Please design the ring that sets the preload of two taper roller bearings in a robot arm's pivot. There are four such pivots, so 1,600 rings a year.

The bearings, 55 × 90 × 27, sit at either end of a cast lug. Between them the lug has an 82 mm bore, 32 mm long. The inner rings' facing ends are also 32 mm apart, give or take what lug and bearings really measure. The cages stand 2 mm out past those ends, from 66 mm diameter outward.

A 55 mm pin is pushed through after the bearings are in, and nothing else holds your ring up until then. Later a screw clamps the whole stack with about 120 kN. The ring sits in grease and stands still against the inner rings.

Length is the working dimension: it decides how hard the rollers are pressed. So the ring is turned from C45 hollow bar and its ends are ground to what each lug and its bearings measure, nominally 32 mm.

Each end is 63 mm across for 8 mm. That passes inside the cages with 1.5 mm to spare and bears only on the inner rings. The flat end face, from 57.2 to 63 mm, has 547 mm², so 120 kN presses it with 219 MPa, which C45 stands.

The middle widens to 81.6 mm. In the 82 mm bore this rim keeps the ring within 0.2 mm of the axis, so the pin finds its way in. With the ends' diameter throughout, the ring would sink 1.5 mm and lie on the cages, which the entering pin could then damage.

The bore is 55.2 mm, with 1 mm chamfers to lead the pin.

The part in build123d (millimetres):

```python
"""Pivot spacer."""

from math import acos, sin, tan
from build123d import *

TAPER_BORE = 55
TAPER_SEAT = 16
TAPER_ABUTMENT = 63
TAPER_SHOULDER = 82
CAGE_ROOM = 8


def joined(runs):
    """A face from corners in turn, each one point or the three points of an arc."""
    edges = []
    for run, following in zip(runs, runs[1:] + runs[:1]):
        if len(run) == 3:
            edges.append(Edge.make_three_point_arc(*run))
        if (following[0] - run[-1]).length > 1e-6:
            edges.append(Edge.make_line(run[-1], following[0]))
    face = Face(Wire(edges))
    return face if face.normal_at().Z > 0 else -face


def outline(corners):
    """A face from corners (x, y) or (x, y, radius)."""
    points, runs = [Vector(*c[:2]) for c in corners], []
    for k, (corner, point) in enumerate(zip(corners, points)):
        if not any(corner[2:]):
            runs.append([point])
            continue
        back, on = (points[k - 1] - point).normalized(), (points[(k + 1) % len(points)] - point).normalized()
        half, radius = acos(back.dot(on)) / 2, corner[2]
        runs.append([point + back * radius / tan(half), point + (back + on).normalized() * radius * (1 / sin(half) - 1), point + on * radius / tan(half)])
    return joined(runs)


PIVOT_SPACER_END = [(TAPER_BORE / 2 + 0.1, 1), (TAPER_BORE / 2 + 1.1, 0), (TAPER_ABUTMENT / 2, 0), (TAPER_ABUTMENT / 2, CAGE_ROOM),
                    (TAPER_SHOULDER / 2 - 1.2, CAGE_ROOM), (TAPER_SHOULDER / 2 - 0.2, CAGE_ROOM + 1)]
PIVOT_SPACER_PROFILE = [*PIVOT_SPACER_END, *((r, 2 * TAPER_SEAT - z) for r, z in PIVOT_SPACER_END[::-1])]
profile = PIVOT_SPACER_PROFILE

with BuildPart() as part:
    revolve(Plane.XZ * outline(profile), Axis.Z)

result = part.part
```
